A whip aerial for video stands at the rear of a small quadcopter, and this part holds its foot. The datum is the centre of the rear mounting post's top.

The part must:
- sit on the post, 2.4 mm across, and the rubber grommet around it, 4.6 mm across and level with it when clamped;
- be held by the 1.2 mm screw there, 4 mm long, with a 3.3 mm washer head, leaving at least 2.8 mm of screw in the post;
- grip the aerial's 1.1 mm stem, whose foot is 2.7 mm right, 2.1 mm behind and 0.4 mm up, leaning 17 degrees back and 4 degrees left;
- let the aerial in from below: its tip is 1.4 mm across, and the plug on the cable's other end is larger still;
- leave room for the 0.8 mm cable to bend in from the front, below the stem;
- let the whip give in a crash.

Quantity: 10,000 a year.

The tip is thicker than the stem that has to be gripped, so the eye must stretch. That calls for soft polyurethane, injection moulded. The same softness lets the part strip off the leaning pin that forms the eye, and lets the whip give in a crash.

The eye is 0.9 mm across, 0.2 mm tight on the stem. It opens to 1.4 mm while the tip is pulled through.

The foot is a disc of 4.6 mm, as wide as the grommet, with a 1.4 mm screw hole. At 0.9 mm thick it leaves 3.1 mm of screw in the post. The plate tapers from this disc to the eye. There a boss rises to 1.95 mm, for a longer grip on the stem, and stands 0.6 mm clear of the washer head.

A recess 2.2 mm across and 0.4 mm deep under the eye gives the cable room to turn upward.

The model, in build123d:

```python
"""Aerial holder."""

from math import sqrt
from build123d import *

HOLE_SQUARE = 25.5  # the usual hole square of whoop boards, stood on a corner
POST_AT = HOLE_SQUARE / sqrt(2)
SEAT_TOP = 19.1
BOARD_T = 1.6
BOARD_Z = 20.8
BOARD_TOP = BOARD_Z + BOARD_T
GROMMET_FLANGE = BOARD_Z - SEAT_TOP
STACK_TOP = BOARD_TOP + GROMMET_FLANGE
STACK_CLEAR = 1.4
LEG_T = 0.9
LEG_EDGE = 0.3
LEG_FOOT_D = 4.6
EYE_AT, EYE_D, EYE_H, EYE_BORE = (-2.7, 20.1, 24.5), 3, 1.5, 0.9
AERIAL_LEAN = 17
AERIAL_SIDE = 4
MAST_D = 1.1
FLOOR = (Align.CENTER, Align.CENTER, Align.MIN)
AERIAL = Location((EYE_AT[0], EYE_AT[1], EYE_AT[2]), (-AERIAL_LEAN, AERIAL_SIDE, 0))
EYE = Pos(0, -POST_AT, -STACK_TOP) * AERIAL


def holder_hollow():
    """Room under the eye for the cable's bend."""
    with BuildPart() as hollow:
        with Locations((EYE.position.X, EYE.position.Y - 0.6, 0)):
            Cylinder(MAST_D, EYE.position.Z, align=FLOOR)
    return hollow.part


with BuildPart() as holder:
    with BuildSketch():
        Circle(LEG_FOOT_D / 2)
        with Locations((EYE.position.X, EYE.position.Y + 0.2)):
            Circle(EYE_D / 2)
        make_hull()
    extrude(amount=LEG_T)
    with Locations((EYE.position.X, EYE.position.Y + 0.3, LEG_T / 2)):
        Cylinder(EYE_D / 2 - 0.15, EYE_H, align=FLOOR)
    fillet(holder.edges().group_by(Axis.Z)[-1], LEG_EDGE)
    with Locations(EYE):
        Cylinder(EYE_BORE / 2, 4 * EYE_H, mode=Mode.SUBTRACT)
    add(holder_hollow(), mode=Mode.SUBTRACT)
    Cylinder(STACK_CLEAR / 2, LEG_T, align=FLOOR, mode=Mode.SUBTRACT)

result = holder.part
```
